A robot wrist swings ±120° between two prongs. This part carries its left side and houses a small drive shaft on the same axis.

Measure from the wrist's centre outward. The wrist's side face is at 48.5 mm, with a 54 mm bore 16 mm deep and six M4 threads on a 66 mm circle. A thin bearing, 80 × 100 × 10 mm, sits from 52 to 62 mm. It is fitted from the wrist side, where a loose ring backs it up, and its outer ring must stay free.

The 15 mm shaft runs in two 15 × 28 × 7 mm bearings whose outermost faces are at 34 and 65 mm. A 15 × 25 × 5 mm lip seal between them keeps gear grease inside. A pulley starts at 67.5 mm.

Expect about 400 N of steady radial load. We build 300 robots a year.

All the seats share one axis, so this is a lathe part, in 6061-T6. The load is small; concentricity matters more than strength.

A 53.96 mm pilot, 14.5 mm long, centres it in the wrist, and six M4 screws pull it against the side face. Next comes the bearing seat, 0.02 mm over 80 mm for a light press. An 85 mm collar from 62 to 65 mm stops the inner ring, and is small enough to stay clear of the outer ring.

Inside, a 28 mm bore is cut 7 mm deep from each end for the shaft bearings. The 25 mm bore between them forms both shoulders and is the seat for the lip seal, so no further step is needed.

The screw heads are sunk 4.5 mm into the outer face. With the face at 65 mm, 2.5 mm remains to the pulley.

The part in CadQuery (millimetres):

```python
"""Trunnion."""

import cadquery as cq

LEAD_IN = 0.5
SLIP = 0.04
BEARING_GRIP = 0.02

WRIST_BEARING = (80, 100, 10)
CROSS_BEARING = (15, 28, 7)
WRIST_BEARING_X = -52
BOSS_X = WRIST_BEARING[2] - WRIST_BEARING_X
WRIST_X = 48.5
TRUNNION_PILOT = 54
TRUNNION_SCREWS = (66, 6)  # pitch circle, count
SCREW_CLEARANCE = 4.5
SCREW_SEAT = (8, 4.5)  # counterbore (across, deep)
CROSS_SEAL = (15, 25, 5)
TRUNNION_COLLAR = 85
TRUNNION_Z = (34, 65)

# Pilot, bearing seat and collar
pilot = (
    cq.Workplane("XY", origin=(0, 0, TRUNNION_Z[0]))
    .circle((TRUNNION_PILOT - SLIP) / 2)
    .extrude(WRIST_X - TRUNNION_Z[0])
    .faces("<Z").edges().chamfer(LEAD_IN)
)
bearing_seat = (
    cq.Workplane("XY", origin=(0, 0, WRIST_X))
    .circle((WRIST_BEARING[0] + BEARING_GRIP) / 2)
    .extrude(BOSS_X - WRIST_X)
    .faces("<Z").edges().chamfer(LEAD_IN)
)
collar = (
    cq.Workplane("XY", origin=(0, 0, BOSS_X))
    .circle(TRUNNION_COLLAR / 2)
    .extrude(TRUNNION_Z[1] - BOSS_X)
    .faces("|Z").edges().chamfer(LEAD_IN)
)
trunnion = pilot.union(bearing_seat).union(collar)

# Seal bore with a cross bearing seat at each end
trunnion = (
    trunnion.faces(">Z").workplane(origin=(0, 0, 0))
    .cboreHole(CROSS_SEAL[1], CROSS_BEARING[1], CROSS_BEARING[2])
    .faces("<Z").workplane(origin=(0, 0, 0))
    .hole(CROSS_BEARING[1], CROSS_BEARING[2])
)
trunnion = trunnion.edges(cq.selectors.RadiusNthSelector(0)).chamfer(LEAD_IN)
trunnion = (
    trunnion.faces("<Z or >Z")
    .edges(cq.selectors.RadiusNthSelector(0))
    .chamfer(LEAD_IN)
)

# Screw holes
result = (
    trunnion.faces(">Z").workplane(origin=(0, 0, 0))
    .polarArray(TRUNNION_SCREWS[0] / 2, 0, 360, TRUNNION_SCREWS[1])
    .cboreHole(SCREW_CLEARANCE, *SCREW_SEAT)
)
```
